Toothed belts pull the bridge of a quilting machine. Each belt is tightened by a bolt through an L-shaped steel bracket, and two of these parts stiffen that bracket, one at each side.

Requirements:
- The bracket is 8 mm plate, 80 mm wide. Seen from the side, with the datum at its outer corner, the upright leg is 78 mm high and the foot 95 mm long. The bend's outer radius is 18 mm.
- The bolt pulls at 51.5 mm height, toward the free end of the foot, with up to 2 kN.
- The space between the bracket's two side edges must stay free for a fork that slides there.
- The belt's tension must not drift because the bracket gives.
- 800 a year, indoors.

Left alone, the bracket's upright is an 8 mm leaf. At 2 kN it would carry 102 MPa just above the foot: strong enough, but springy, and the belt would feel it. A plate at each side turns the L into a box corner.

The cheek is 4 mm S235, laser cut, because it is flat and needs no further work. It fills the bracket's side view: 95 mm along the foot, 78 mm up the back, and a slope between them that starts 12 mm wide at the top. Just above the foot the two cheeks alone are 95 mm deep, and 2 kN bends them at only 7 MPa.

An 8 mm cut at the outer corner roughly follows the bend. The cheeks are welded against the side edges, so the full 80 mm between them stays free. Bracket and cheeks are powder coated together.

CAD program (build123d, mm):

```python
"""Tensioner cheek."""

import math
from build123d import *

TENSIONER = (80, 95, 78, 8)
CHEEK_T = 4
X, Y, Z = Vector(1, 0, 0), Vector(0, 1, 0), Vector(0, 0, 1)


def prism(axis, sketch, start, end, mode=Mode.ADD):
    """Extrudes a sketch along an axis from start to end."""
    plane, way = {"x": (Plane.YZ, X), "y": (Plane.XZ, Y), "z": (Plane.XY, Z)}[axis]
    extrude(Pos(way * start) * (plane * sketch), abs(end - start), dir=way * math.copysign(1, end - start), mode=mode)


def outline(points, r=0):
    with BuildSketch() as face:
        Polygon(*points, align=None)
        if r:
            fillet(face.vertices(), r)
    return face.sketch


_, length, h, t = TENSIONER
with BuildPart() as part:
    prism("x", outline([(0, t), (t, 0), (length, 0), (length, t), (t + 4, h), (0, h)]), 0, CHEEK_T)

result = part.part
```
